In a radio-controlled buggy, the servo turns a steering crank through this lever. When a wheel hits a kerb, the lever must let the crank slip, then find its place again by itself. One per car, 30,000 a year.

Heights are above the crank's shoulder; the crank turns about an upright axis.

- Crank: 13 mm across, with a ridge on top. The ridge has 45 degree flanks, 9 mm wide at height 0 and 1 mm wide at height 4, and runs parallel to this lever.
- Tube through the middle: 8 mm across; the lever slides and turns on it.
- Spring: 11.4 mm outside, 12 mm long as fitted, pushing down with 73 N from a nut at height 24, 14 mm across.
- Link: a ball stud with 6.5 mm of M3 thread, seated at height 19.5, 24.5 mm from the axis. Push: 53 N.
- It must never jump over the ridge.
- Dust and damp.

The underside has a V groove that matches the ridge. Its bottom face stops 0.3 mm above the crank's shoulder, so the flanks seat first and leave no slack. The flanks touch about 6.4 mm from the axis, so the lever lets go at 73 N x 6.4 mm = 0.47 N m before friction.

The hub rises to height 21.3, which is 2.7 mm below the nut. The lever can lift by that much and no more, less than the 4 mm ridge, so it always slides back to the same place.

A 12 mm pocket takes the spring, with its floor at height 12. Below it, an 8.4 mm bore, slightly tapered, runs on the tube. The hub is 15 mm across, which leaves about 1.5 mm of wall round the spring.

The arm is 4.4 mm thick. Where it leaves the hub it is 9.8 mm wide, and 53 N x 17 mm bends it with 13 MPa. PA6-GF30 carries that and can be moulded with the cam in place. A boss at the tip is tapped M3.

The part in CadQuery (millimetres):

```python
"""Saver arm. The crank turns about the z axis, and its shoulder, height 0 in the brief, lies at z = 34.5 (CAM_Z)."""

import math
import cadquery as cq

DRAFT = 1  # degrees, on mouldings
M3 = 3
BOSS = 6.4
LEVER_T = 4.4
STUD_THREAD = 6.5
NOSE_D = 8
CAM_Z = 34.5
CAM_H = 4
SAVER_TOP = 54
SAVER_ARM = 24.5
SAVER_NUT = 58.5
SAVER_SEAT, SAVER_LIFT = 46.5, 2.7  # the servo saver's spring, and its lift until it meets the nut


def eyes(ra, rb, length):
    """The outline of a lever round two eyes, the second one length along -y."""
    c = (ra - rb) / length
    s = math.sqrt(1 - c * c)
    return (
        cq.Workplane("XY", origin=(0, 0, mid))
        .moveTo(ra * s, -ra * c)
        .threePointArc((0, ra), (-ra * s, -ra * c))
        .lineTo(-rb * s, -length - rb * c)
        .threePointArc((0, -length - rb), (rb * s, -length - rb * c))
        .close()
    )


def boss(d, a, b, taper=DRAFT):
    """A round boss, d across at a, that narrows toward b."""
    run = cq.Vector(*b) - cq.Vector(*a)
    end = d / 2 - run.Length * math.tan(math.radians(taper))
    return cq.Workplane(obj=cq.Solid.makeCone(d / 2, end, run.Length, cq.Vector(*a), run))


mid = SAVER_TOP - LEVER_T / 2

lever = (
    eyes(5.5, 3.5, SAVER_ARM)
    .extrude(LEVER_T / 2, taper=DRAFT)
    .mirror("XY", (0, 0, mid), union=True)
)

saver_cam = (
    cq.Workplane("XZ")
    .polyline([
        (-CAM_H - 1, CAM_Z - 0.5),
        (CAM_H + 1, CAM_Z - 0.5),
        (0.5, CAM_Z + CAM_H),
        (-0.5, CAM_Z + CAM_H),
    ])
    .close()
    .extrude(8, both=True)
)

slot = (
    cq.Workplane("XY", origin=(0, 0, CAM_Z))
    .rect(1, 16)
    .extrude(CAM_H + 0.3)
)

stud_hole = (
    cq.Workplane("XY", origin=(0, -SAVER_ARM, CAM_Z))
    .circle(M3 / 2)
    .extrude(SAVER_TOP - CAM_Z)
)

saver = (
    boss(15, (0, 0, mid), (0, 0, CAM_Z + 0.3))
    .union(boss(15, (0, 0, mid), (0, 0, SAVER_NUT - SAVER_LIFT)))
    .union(lever)
    .union(boss(BOSS, (0, -SAVER_ARM, mid), (0, -SAVER_ARM, SAVER_TOP - STUD_THREAD)))
    .cut(saver_cam)
    .cut(slot)
    .cut(boss(12, (0, 0, SAVER_NUT - SAVER_LIFT), (0, 0, SAVER_SEAT)))
    .cut(boss(NOSE_D + 0.4, (0, 0, CAM_Z), (0, 0, SAVER_SEAT), 0.6))
    .cut(stud_hole)
)

result = saver
```
